Four identical blocks, stacked, hold a 50 mL tube upright in a centrifuge bucket. Design the block.

- Tube body: 29.3 mm in diameter. The hole must stay between 30.2 and 31 mm, apart from a short lead-in.
- Stack height: 90 mm, under catches at 90.8 mm.
- Bucket cavity: 64.8 × 46.8 mm at the floor with a 2 mm inside round, widening to 68 × 50 mm at the rim.
- A strap 20 mm wide and 1.6 mm thick runs under the stack and up both ends, its inner faces 60 mm apart.
- Any block may go in any position.
- The bucket's floor is 156.5 mm from the spin axis, at 5,000 rpm. The lowest block carries the three above it; a separate seat carries the tube.
- Autoclave at 121 °C, detergent, 70% ethanol.
- 32,000 a year.

At 32,000 a year this is an injection moulding, in PP for the autoclave. Each block is 22.5 mm high. That short height keeps the drafted hole between 30.3 and 30.7 mm; a single 90 mm piece at the same 0.5° would spread by 1.6 mm.

The block is 64 × 45 mm and cored from below, leaving 2 mm walls, a 2 mm sleeve round the tube and a thin top. Notches in the ends and a channel underneath take the strap. Every block has both, so the order does not matter.

A 0.5 mm recess in the top keeps the load off the sleeve. The outer walls carry it. A 1.2 mm chamfer for the bucket's inside round leaves them 0.8 mm of contact. Three blocks of about 15 g at 100 mm mean radius press with 1.2 kN on roughly 134 mm², or 9 MPa. That is acceptable for PP when cool, but creep needs testing.

The part in OpenSCAD (millimetres):

```openscad
// Adapter module. One of a stack, cored from below; the carrier's strap runs under it and up its ends.

$fn = 96;

MODULE_L = 64;
MODULE_W = 45;
MODULE_R = 10;
MODULE_H = 22.5;
MODULE_T = 2;
TUBE_HOLE = 30.5;
STRAP_W = 20;
STRAP_T = 1.6;

CHAMFER = 1.2;
RECESS = 0.5;
draft = tan(0.6);
r = TUBE_HOLE / 2;
lean = MODULE_H * tan(0.5);
eps = 0.01;

// Children at the corner centres of an l x w rectangle with corner radius r
module corners(l, w, r = 0) {
    for (x = [-1, 1], y = [-1, 1])
        translate([x * (l / 2 - r), y * (w / 2 - r), 0])
            children();
}

// Strap channels in both ends, widening upwards with the draft
module end_notches(depth, width) {
    for (x = [-1, 1])
        translate([x * MODULE_L / 2, 0, -2 * eps])
            hull()
                corners(2 * depth, width)
                    cylinder(h = MODULE_H + 4 * eps, r1 = 0, r2 = MODULE_H * draft);
}

module core() {
    core_r = MODULE_R - MODULE_T;
    core_h = MODULE_H - MODULE_T - RECESS;
    difference() {
        translate([0, 0, -eps])
            hull()
                corners(MODULE_L - 2 * MODULE_T, MODULE_W - 2 * MODULE_T, core_r)
                    cylinder(h = core_h + eps, r1 = core_r, r2 = core_r - core_h * draft);
        end_notches(STRAP_T + 0.4 + MODULE_T, STRAP_W + 1 + 2 * MODULE_T);
        // wall around the tube hole
        translate([0, 0, -2 * eps])
            cylinder(h = MODULE_H + 2 * eps, r1 = r + MODULE_T - lean, r2 = r + MODULE_T + lean / 2);
    }
}

module body() {
    hull()
        corners(MODULE_L, MODULE_W, MODULE_R) {
            cylinder(h = CHAMFER, r1 = MODULE_R - CHAMFER, r2 = MODULE_R - CHAMFER * draft);
            translate([0, 0, CHAMFER])
                cylinder(h = MODULE_H - CHAMFER,
                         r1 = MODULE_R - CHAMFER * draft,
                         r2 = MODULE_R - MODULE_H * draft);
        }
}

module tube_hole() {
    rotate_extrude()
        polygon([
            [0, -eps],
            [r - lean / 2, -eps],
            [r + lean / 2, MODULE_H - 1.1],
            [r + 0.7, MODULE_H - RECESS],
            [r + 0.7, MODULE_H - RECESS + eps],
            [0, MODULE_H - RECESS + eps]
        ]);
}

difference() {
    body();
    end_notches(STRAP_T + 0.4, STRAP_W + 1);

    // stacking recess in the top
    translate([0, 0, MODULE_H - RECESS])
        hull()
            corners(MODULE_L - 10, MODULE_W - 4, MODULE_R - 4)
                cylinder(h = RECESS + eps, r = MODULE_R - 4);

    core();
    tube_hole();

    // strap channel underneath
    translate([-MODULE_L / 2, -(STRAP_W + 1) / 2, -eps])
        cube([MODULE_L, STRAP_W + 1, STRAP_T + eps]);
}
```
